Each gripping head of a palletizing tool slides outward until a bracket on it meets this adjustable stop. The stop clamps to the side of a 20 mm slot profile with M5 slot nuts, anywhere along 100 mm. Distances out from the profile's side: the moving bracket spans 16 to 46 mm, and its path runs along the profile. In height it runs from 46 mm below the middle of the profile's slot to 8 mm above. An M10 stud with a 5 mm thin nut stands 8 mm out of its contact face, centred 31 mm out from the profile's side and 16.5 mm below the slot's middle. At the outermost setting the contact point lies 1 mm beyond the profile's end; at the innermost, a fixed bracket begins 46 mm inward of contact. Contact is made by a bought buffer, 12 mm across and 8 mm thick, on an M4 stud 10 mm long. The blow is about 1,000 N. Two per tool, 120 a year.

At its outermost setting there is no profile left behind the contact point, so the stop is an L whose foot reaches back inward. The foot extends 44 mm from the buffer's face, 2 mm short of the fixed bracket, and holds three M5 screws.

The moving bracket passes over that foot. At 9 mm thick, with 5 mm screw heads on it, the foot stays 2 mm clear.

The finger is 12 mm thick and 18 mm high, and reaches 30 mm out. The buffer sits at 22 mm, fully behind the bracket's face, with its M4 thread through the finger. The finger's lower edge, 9 mm below the slot's middle, passes 2.5 mm above the bracket's stud. The blow bends the finger above the foot with 1,000 N × 13 mm = 13 N m, about 30 MPa in 6061, and a 4 mm radius eases the corner. The thinner foot works harder: at the outermost setting, just past the profile's end, it takes 1,000 N × 17.5 mm = 17.5 N m and the pull itself, about 78 MPa. 6061-T6 yields at about 275 MPa, so it holds. The L is milled from plate in one piece.

The model, in build123d:

```python
"""Spread stop. Origin in the face on the slot profile, at the slot's middle, level with the buffer's face that the moving bracket meets.

x points outward along the profile, y away from its side.
"""

from build123d import *

CLEAR = {3: 3.4, 4: 4.5, 5: 5.5, 6: 6.6, 8: 9, 10: 10.5}
STOP_L, STOP_T, STOP_H, STOP_FINGER, STOP_REACH, STOP_ROOT = 44, 9, 18, 12, 30, 4
STOP_HOLES_X = (-36, -23, -10)
BUFFER_L = 8
BUFFER_Y = 22
BUFFER_STUD = 4
STOP_END = BUFFER_L + STOP_FINGER
TOP = (Align.CENTER, Align.CENTER, Align.MAX)
X = Vector(1, 0, 0)
Y = Vector(0, 1, 0)


def facing(at, way, x=None):
    """A place at a point, its z axis along way."""
    return Location(Plane(at, z_dir=way, x_dir=x))


def drill(places, d, depth):
    """Holes into the faces that the places stand on."""
    with Locations(*places):
        Cylinder(d / 2, depth, align=TOP, mode=Mode.SUBTRACT)


BUFFER_SEAT = facing((BUFFER_L, BUFFER_Y, 0), -X)

corners = [(-STOP_L, 0), (STOP_END, 0), (STOP_END, STOP_REACH), (BUFFER_L, STOP_REACH), (BUFFER_L, STOP_T), (-STOP_L, STOP_T)]
with BuildPart() as stop:
    with BuildSketch() as plan:
        Polygon(*corners, align=None)
        fillet(plan.vertices().sort_by_distance((BUFFER_L, STOP_T, 0))[0], STOP_ROOT)
    extrude(amount=STOP_H / 2, both=True)
    drill([facing((x, 0, 0), -Y) for x in STOP_HOLES_X], CLEAR[5], STOP_T)
    drill([BUFFER_SEAT], BUFFER_STUD, STOP_FINGER)

result = stop.part
```
